- Carries a battery's whole current from a strap inside the end cell up to the outer terminal.
- Datum: underside of the post, mm up.
- At the bottom a strap is cast round it. The casting is 20 across there and ends 6 up.
- Above, a terminal is lowered over it. The terminal's bore is 13.5 across at 25.5 up and narrows evenly to 12.3 at its top, 61 up, where the two are melted together.
- 750 A for 30 s, at no more than 7 A/mm². The joint with the strap must stand the shaking of a car.
- Acid vapour.
- One million a year. First samples without lead.

The narrowest place decides this part. At the top the bore leaves 12.3, so the post is 12 across there: 113 mm², or 6.6 A/mm² at 750 A. It widens evenly to 14 just above its foot. The taper follows the bore with 0.15 of play all round, so the terminal centres itself as it comes down and little melt can run past.

The foot is a disc 17 across and 2.5 thick. It stands 1.5 proud of the shank, and the casting closes over it and holds the post by shape as well as by fusion. It still leaves 1.5 of cast metal outside it.

The working material is lead with 3% antimony; the first samples are copper. A million a year suits cold forming: the taper is extruded from a slug and the foot upset, with no chips.

The model, in OpenSCAD:

```openscad
// Inner post.

$fn = 96;

FLOOR_T = 3.5;
PLATE_H = 116;
MAT_T = 1.5;
POS_Z = FLOOR_T + MAT_T;
BAR_Z = POS_Z + PLATE_H + 5;
STEM_Z = BAR_Z + 5;
STEM_D = 14;
STEM_TOP_D = 12;
STEM_FOOT_D = 17;
STEM_FOOT_T = 2.5;
COLLAR_Z = 175;
POST_H = 17;
STEM_H = COLLAR_Z + POST_H - STEM_Z;
STEM_PROFILE = [
    [0, 0],
    [STEM_FOOT_D / 2, 0],
    [STEM_FOOT_D / 2, STEM_FOOT_T],
    [STEM_D / 2, STEM_FOOT_T],
    [STEM_TOP_D / 2, STEM_H],
    [0, STEM_H]
];

rotate_extrude()
    polygon(STEM_PROFILE);
```
